This is the left half of the head and trunk of a 20 g flying toy bird. It encloses the drive and electronics and takes the landings, at up to 5 m/s.

Datum: wing axis at the front spars; x left, y aft, z up, in mm.

- Right half: meets at x 0.
- Gear frame: 1 mm thick ears at y 6 to 7, z -17.5 to -12.5, out to x 11.8. Its neck rises through the back, 3.6 mm wide at y 6 to 7 and 2.4 mm wide from there to y 12.5.
- Motor: 7 mm round, axis x 5.2, z -17.7, ends at y 23.
- Rocker arms and rods: pass the back at y -3 to 5; the arms, 2.4 mm thick, dip 23°.
- Spine: 1.2 mm rod on z -14.5, from y 16.
- Keel: 2 mm sheet above z -7 from y 12.6, down to the spine from y 88.
- Front wing anchor: saddle on the keel, 3.6 mm wide, at y 16.5 to 19.5, down to z -6.
- Board: 0.6 x 31 x 19.5, on x 0, from y 27 and z -36.5. Fingertip and plug reach its lower edge at y 29 to 45.
- Aerial: 0.5 x 31 wire on the board's left face, from y 55.4, z -25, rising 12° toward the tail.
- Rudder coil's wires: two of 0.2 mm, out through the back at x 2.3, y 72.
- Beak: on the sloping face from y -30.3, z -16.5 to y -23.5, z -26.
- 200,000 a year.

The half must be light, soft in a landing and full of seats. Steam-moulded polypropylene bead foam does all three in one shot. It opens straight off the parting face, so every pocket is drafted, mostly by 2°.

The inside is hollowed to walls of about 3 mm. Two ribs remain. The front one stands just behind the motor and stops it from sliding back; the rear one carries the spine. A solid place in the belly, at y 13 to 24, is where the beads are blown in.

Grooves and shallow pockets take half the spine, half the keel, the frame's ear and the board's 0.6 mm. The slot for the rockers ends inside the shoulder at about x 12, so the back stays closed round it.

A window in the belly opens to the switch and charging socket, and a dish round it lets the fingertip and plug in. The wall over the dish is thickened inwards. A round spigot on the nose centres the beak.

CAD program (FreeCAD, mm):

```python
"""Left body."""

import FreeCAD as App
import Part
from FreeCAD import Vector
from math import cos, radians, sin, tan

AXIS_HEIGHT = 39.1  # wing axis above the belly
GLUE = 0.05
PLAY = 0.1  # end play of wheels, rockers and rods
FOAM_DRAFT = 2
WINDOW_DRAFT = 3
ROOT_R = 0.3
ANCHOR_Y = (18, 89)
ANCHOR_L = 3
HEAD = [
    ((-30.3, -16.5), (-23.5, -26), 5.2, 4.6, 4.2),
    ((-28.4, -12), (-19.5, -25.5), 7.8, 6.6, 4.4),
    ((-24.4, -7.8), (-15, -26), 10.3, 8.9, 4.4),
    ((-19, -4.4), (-10, -27.6), 12.7, 11.2, 4.5),
    ((-11, -2.7), (-5, -30.3), 14.6, 13.4, 5),
    ((-3, -2.7), (0, -33.6), 15.5, 14.7, 5.9),
    ((6, -3), (6, -37), 15.8, 15.2, 7.3),
    ((16, -3), (16, -39.5), 15.8, 15.2, 9),
]
TRUNK = [
    ((-3, -3.3), (-3, -30), 13.2, 0.41),
    ((10, -3.2), (10, -37), 14.2, 0.39),
    ((25, -3.2), (25, -39.2), 14.5, 0.41),
    ((43, -3.5), (43, -37.8), 13.3, 0.46),
    ((61, -4.3), (61, -33), 10.6, 0.48),
    ((80, -6), (80, -25.5), 7.3, 0.48),
    ((98, -8.8), (98, -18.2), 4.4, 0.45),
]
ROOM = [  # the hollow inside walls of 3 mm and more
    ((-23.5, -12), (-20, -21), 3.0, 0.45),
    ((-17, -7.4), (-12, -23.6), 8.4, 0.42),
    ((-7, -5.8), (-4, -26.6), 10.4, 0.41),
    ((5, -6.2), (5, -31.4), 10.5, 0.41),
    ((17, -6.2), (17, -35), 11, 0.41),
    ((30, -6.3), (30, -35.7), 11.1, 0.42),
    ((45, -6.6), (45, -34), 9.8, 0.46),
    ((61, -7.4), (61, -29.4), 7.3, 0.48),
    ((72, -8.3), (72, -25), 5.1, 0.49),
    ((83, -9.6), (83, -20.2), 2.8, 0.5),
]
RIB_TOP = -12
RIBS = ((23.4, 27.8, -18.5), (57.4, 60.6, RIB_TOP))  # front, rear, top: they hold spine, board and cell, and the first stops the motor's rear end
FILL_BOSS = (13, 24, -28.5)  # in both halves: a solid place in the belly, where the beads are blown in
BELLY_PAD = (23, 52, -33)  # in both halves: the wall over the finger dish
CHEEK = [(3, -6.5), (12.5, -10), (10.5, -15), (7, -20), (3, -25.5), (0.5, -31), (0, -42)]  # rear edge of the raised head
NECK_SLOT = [(0, -4.4), (8.6, -4), (12.9, 0.1), (8.8, 5.2), (0, 5.6)]  # x and y of its left half, which ends inside the shoulder
NECK_SLOT_R, NECK_FLOOR, NECK_FLOOR_SLOPE = 1.6, -12.5, 15  # its corners; its floor runs into the hollow
ROOF_Z = -10  # openings in the back reach down to here
WINDOW_X, WINDOW_Y, WINDOW_Z = 4.6, (28.2, 45.6), (-42, -30)  # in the belly, for switch, charging socket, its lamp and the motor's cooling air
DISH_Y, DISH_Z, DISH_R = (27, 54), -36.3, 6  # across the belly: room for a fingertip at the switch, and for the charging plug
NOSE = [(0, 0, 4), (3.5, 0.8, 3)]  # foam spigot under the beak: along, toward the chin, radius
FIN_T = 2
FIN_NOSE_Y = 12.6
SPINE_D, SPINE_Y = 1.2, (16, 130)
CRANK_Z = -14.5
PLATE_Y = 6
PLATE_T = 1
EAR_X, EAR_Z = 11.8, (-12.5, -17.5)
MOTOR_Y = PLATE_Y + PLATE_T
POST_D = 3.6
BOSS_END_Y = 10.2
NECK_RIB = (2.4, 5.5)
BOARD_Y, BOARD_Z, BOARD_T = 27, -36.5, 0.6
BOARD_L = 31
BOARD_H = 19.5
BOARD_FOOT = 19
BOARD_STEP = 2.8
BOARD_CUT = 5.5
AERIAL_AT, AERIAL_SLOPE, AERIAL_D, AERIAL_L = (28.4, 11.5), 12, 0.5, 31  # a quarter wave at 2.4 GHz
WIRE_X = 2.3
WIRE_EXIT_Y = 72


def polar(r, angle):
    return r * cos(radians(angle)), r * sin(radians(angle))


def section(top, bottom, w, *shape):
    """The left half of a section of head, beak or trunk; the halves meet at a slight ridge, which is their draft."""
    top, bottom = Vector(0, *top), Vector(0, *bottom)
    h, down = (bottom - top).Length, (bottom - top).normalize()
    if len(shape) == 2:
        brow, drop = shape
        mid = drop + 0.3 * (h - drop)
        crown = [(0, 0), (0.55 * brow, 0.06 * brow), (brow, drop)]
        eye_hollow = [(brow, drop), (brow + 0.25 * (w - brow), drop + 0.4 * (mid - drop)), (w, drop + 0.6 * (mid - drop)), (w, mid)]
        curves = [crown, eye_hollow]
    else:
        mid = shape[0] * h
        curves = [[(0, 0), (0.6 * w, 0.04 * w), (w, 0.4 * mid), (w, mid)]]
    curves.append([(w, mid), (w, (mid + h) / 2), (0.5 * w, h - 0.04 * w), (0, h)])
    edges = []
    for curve in curves:
        bezier = Part.BezierCurve()
        bezier.setPoles([top + down * d + Vector(x, 0, 0) for x, d in curve])
        edges.append(bezier.toShape())
    return Part.Wire(edges + [Part.makeLine(bottom, top)])


def smooth_half(rows):
    """The smooth solid through half sections."""
    loft = Part.makeLoft([section(*row) for row in rows], True, False, False, 8)
    if loft.Volume < 0:
        loft.reverse()
    return loft


def outline_wire(x, outline):
    """A closed polygon across the x axis, from its y and z."""
    points = [Vector(x, p[0], p[1]) for p in outline]
    return Part.makePolygon(points + points[:1])


def skin():
    """The solid outside of the left half of head and trunk."""
    wires = []
    for x in (-1, 19):
        shift = -x * tan(radians(FOAM_DRAFT))
        corners = [CHEEK[-1], (-45, CHEEK[-1][1]), (-45, 5), (CHEEK[0][0], 5), *CHEEK[:2]]
        lines = Part.makePolygon([Vector(x, y + shift, z) for y, z in corners])
        spline = Part.BSplineCurve()
        spline.interpolate([Vector(x, y + shift, z) for y, z in CHEEK[1:]])
        wires.append(Part.Wire(lines.Edges + [spline.toShape()]))
    cheek = Part.makeLoft(wires, True, True)

    # the beak sits on the head's front face
    top, bottom = (Vector(0, *p) for p in HEAD[0][:2])
    chinward = (bottom - top).normalize()
    forward = chinward.cross(Vector(1, 0, 0))
    wires = []
    for along, droop, r in NOSE:
        centre = (top + bottom) * 0.5 + forward * along + chinward * droop
        start, end = centre - chinward * r, centre + chinward * r
        arc = Part.Arc(start, centre + Vector(r, 0, 0), end)
        wires.append(Part.Wire([arc.toShape(), Part.makeLine(end, start)]))
    nose = Part.makeLoft(wires, True, True)

    wires = []
    for x in (-1, 15):
        z = DISH_Z + x * tan(radians(FOAM_DRAFT))
        y0, y1 = DISH_Y[0] - DISH_R, DISH_Y[1]
        lines = Part.makePolygon([
            Vector(x, y0, z - DISH_R),
            Vector(x, y0, z - 2 * DISH_R),
            Vector(x, y1, z - 2 * DISH_R),
            Vector(x, y1, z),
            Vector(x, DISH_Y[0], z),
        ])
        across, up = polar(DISH_R, 135)
        arc = Part.Arc(Vector(x, DISH_Y[0], z), Vector(x, DISH_Y[0] + across, z - DISH_R + up), Vector(x, y0, z - DISH_R))
        wires.append(Part.Wire(lines.Edges + [arc.toShape()]))
    dish = Part.makeLoft(wires, True, True)

    half = smooth_half(HEAD).common(cheek)
    half = half.fuse(smooth_half(TRUNK))
    half = half.fuse(nose)
    return half.cut(dish)


def grown(outline, amount):
    """A counterclockwise outline, offset outward with sharp corners."""
    points = [Vector(*p) for p in outline]
    corners = []
    for before, point, after in zip(points[-1:] + points[:-1], points, points[1:] + points[:1]):
        a, b = (point - before).normalize(), (after - point).normalize()
        corners.append(point + Vector(a.y + b.y, -a.x - b.x, 0) * (amount / (1 + a.dot(b))))
    return corners


def pocket(outline, depth, draft=FOAM_DRAFT):
    """A drafted pocket through the parting face, from the outline of its floor in y and z."""
    wires = [outline_wire(x, grown(outline, 0.01 + (depth - x) * tan(radians(draft)))) for x in (-1, depth)]
    return Part.makeLoft(wires, True, True)


def box_outline(y0, y1, z0, z1):
    return [(y0, z0), (y1, z0), (y1, z1), (y0, z1)]


def groove_outline(start, end, width):
    way = (end - start).normalize()
    across = Vector(-way.y, way.x, 0) * (width / 2)
    return [start - across, end - across, end + across, start + across]


def neck_slot():
    """The way of the rods and the rockers' lugs through the back."""
    plan = [(-1, NECK_SLOT[0][1]), *NECK_SLOT, (-1, NECK_SLOT[-1][1])]
    points = [Vector(x, y, NECK_FLOOR) for x, y in plan]
    slot = Part.Face(Part.makePolygon(points + points[:1])).extrude(Vector(0, 0, -NECK_FLOOR))
    corners = [e for e in slot.Edges if abs(e.CenterOfMass.z - NECK_FLOOR / 2) < 0.01 and e.CenterOfMass.x > 0.01]
    slot = slot.makeFillet(NECK_SLOT_R, corners)
    rise = tan(radians(NECK_FLOOR_SLOPE))
    points = [
        Vector(-2, -10, NECK_FLOOR - 1),
        Vector(15, -10, NECK_FLOOR - 1),
        Vector(15, -10, NECK_FLOOR + PLAY + 15 * rise),
        Vector(-2, -10, NECK_FLOOR + PLAY - 2 * rise),
    ]
    below = Part.Face(Part.makePolygon(points + points[:1])).extrude(Vector(0, 20, 0))
    return slot.cut(below)


def hollows():
    """All that is hollowed out of the left half."""
    spine_top, tail_end = CRANK_Z + SPINE_D / 2, TRUNK[-1][0][0] + 2
    room = smooth_half(ROOM)
    for front, rear, top in (*RIBS, FILL_BOSS, BELLY_PAD):
        wires = []
        for x in (-1, 13):
            lean = x * tan(radians(FOAM_DRAFT))
            wires.append(outline_wire(x, box_outline(front - lean, rear + lean, -AXIS_HEIGHT, top + lean)))
        room = room.cut(Part.makeLoft(wires, True, True))
    foot = Vector(BOARD_Y, BOARD_Z, 0) + Vector(*AERIAL_AT)
    return [
        room,
        neck_slot(),
        # seats of the frame's ears and post, the keel, the front wing anchor and the spine
        pocket(box_outline(PLATE_Y, PLATE_Y + PLATE_T, EAR_Z[1], EAR_Z[0]), EAR_X + GLUE),
        pocket(box_outline(NECK_SLOT[-1][1] - 1, MOTOR_Y + ROOT_R, ROOF_Z, 3), POST_D / 2 + GLUE),
        pocket(box_outline(PLATE_Y, FIN_NOSE_Y, ROOF_Z, 3), NECK_RIB[0] / 2 + GLUE),
        pocket(box_outline(BOSS_END_Y - 1, tail_end, spine_top - 0.5, 3), FIN_T / 2),
        pocket(box_outline(ANCHOR_Y[0] - ANCHOR_L / 2 - 0.5, ANCHOR_Y[0] + ANCHOR_L / 2 + 0.5, ROOF_Z, 3), FIN_T / 2 + 1),
        pocket(box_outline(SPINE_Y[0], tail_end, CRANK_Z - SPINE_D / 2, spine_top), SPINE_D / 2),
        pocket([(BOARD_Y + u, BOARD_Z + w) for u, w in board_outline()], BOARD_T),
        pocket(box_outline(*WINDOW_Y, *WINDOW_Z), WINDOW_X, WINDOW_DRAFT),
        pocket(box_outline(WIRE_EXIT_Y - 3, WIRE_EXIT_Y + 3, ROOF_Z, 3), WIRE_X + 0.6),
        pocket(groove_outline(foot, foot + Vector(*polar(AERIAL_L + 1, AERIAL_SLOPE)), 1.2), BOARD_T + AERIAL_D + 0.2),
    ]


def board_outline():
    return [(0, 0), (BOARD_FOOT, 0), (BOARD_FOOT, BOARD_STEP), (BOARD_L, BOARD_CUT), (BOARD_L, BOARD_H), (0, BOARD_H)]


half = skin()
for hollow in hollows():
    half = half.cut(hollow)

result = half
Part.show(result)
```
